Each end of a nine-cell lithium battery, up to 12.6 V, shows bare copper strips and cell ends that a loose screw or wire could bridge. Cover them. The pack sits in a metal tube of 96 mm bore; positions are from its axis. Cells of 21.3 mm stand at x = ±11.4 and ±34.2 with z = 6, at x = 0 and ±22.8 with z = -13.7, and at x = ±11.4 with z = -33.5. The strips reach 4 mm beyond the lines that join the cells' centres. Leads are soldered on at (-22.8, -0.6) and (11.4, -7.2) after the cover is on. A lug 4.7 mm wide comes down at x = 0 as far as z = 9.8. Both ends have the same layout as seen from outside. Two a pack, 3,000 a year.

A flat cover that must insulate, resist flame and take little length is best cut from film: 0.5 mm flame-retardant polycarbonate with adhesive on its back. A steel-rule die cuts the outline and both windows in one stroke.

The outline is a 10.3 mm radius round each cell, joined by a sheet between them. Except at the windows, it covers each end to within about 0.35 mm of the can's edge, reaches at least 3.3 mm past the strips, and stays 2.3 mm or more inside the metal tube.

The lug has its full width only above z = 12.6, and tapers to 2 mm at its tip. The notch follows it, and clears it by at least 0.35 mm a side and 0.5 mm below. A straight notch 5.4 mm wide would still be about 5.5 mm from the nearest copper, but it would bare up to 1 mm of the rims of the two cells beside the lug, where a loose strand of wire could bridge them. The tapered one stays 10.66 mm from those cells' centres, just outside their 10.65 mm radius, and about 6.5 mm from the copper. If the cover sits to one side, the lug stops it after 0.35 mm, so a rim shows no more there than along the outline. Two 8 mm windows leave room for the soldering tip; the joints need their own cover afterwards. One shape serves both ends.

The part in CadQuery (millimetres):

```python
"""Pack insulator, seen from outside the pack: x is the brief's x, y is its z, and the back with the adhesive lies on z = 0."""

import math
import cadquery as cq

CELL_PITCH = 22.8
CELL_TOP_ROW = 6
CELLS = [((k - (n - 1) / 2) * CELL_PITCH, CELL_TOP_ROW - (4 - n) * CELL_PITCH * math.sin(math.radians(60))) for n in (4, 3, 2) for k in range(n)]
LUG_W = 4.4
LUG_T = 9.2
INSULATOR_T, INSULATOR_R, INSULATOR_PLAY, SOLDER_WINDOW = 0.5, 10.3, 0.5, 8  # a sheet over the strips at each end of the pack, with a window for each lead
TRAY_Z = 19
LUG_NOTCH = [(1.15, 0), (LUG_W / 2 + INSULATOR_PLAY, 3.2), (LUG_W / 2 + INSULATOR_PLAY, 2 * LUG_T)]  # its right half, from its floor up: it tapers with the lug, to cover the rims of the cells on either side


def among(cells):
    """The spot in the middle of three cells."""
    return tuple(sum(CELLS[k][i] for k in cells) / 3 for i in (0, 1))


TERMINAL_CELLS = (0, 4, 1)
TERMINAL_SPOT, BRIDGE_SPOT = among(TERMINAL_CELLS), among((2, 5, 6))  # where the leads are soldered on


def insulator():
    """It covers both strips and the ends of all cells, and is notched for the holder's lug."""
    sheet = cq.Workplane("XY").polyline([CELLS[k] for k in (0, 7, 8, 3)]).close().offset2D(INSULATOR_R - 3).extrude(INSULATOR_T)
    cell_ends = cq.Workplane("XY").pushPoints(CELLS).circle(INSULATOR_R).extrude(INSULATOR_T)
    notch = (
        cq.Workplane("XY", origin=(0, TRAY_Z - LUG_T - INSULATOR_PLAY, 0))
        .polyline(LUG_NOTCH + [(-x, y) for x, y in LUG_NOTCH[::-1]])
        .close()
        .extrude(INSULATOR_T)
    )
    windows = cq.Workplane("XY").pushPoints([TERMINAL_SPOT, BRIDGE_SPOT]).circle(SOLDER_WINDOW / 2).extrude(INSULATOR_T)
    return (
        sheet.union(cell_ends)
        .cut(notch)
        .edges("|Z")
        .filter(lambda e: abs(e.Center().x) < LUG_W / 2 and e.Center().y > 0)
        .fillet(0.5)  # the notch's lower corners
        .cut(windows)
    )


result = insulator()
```
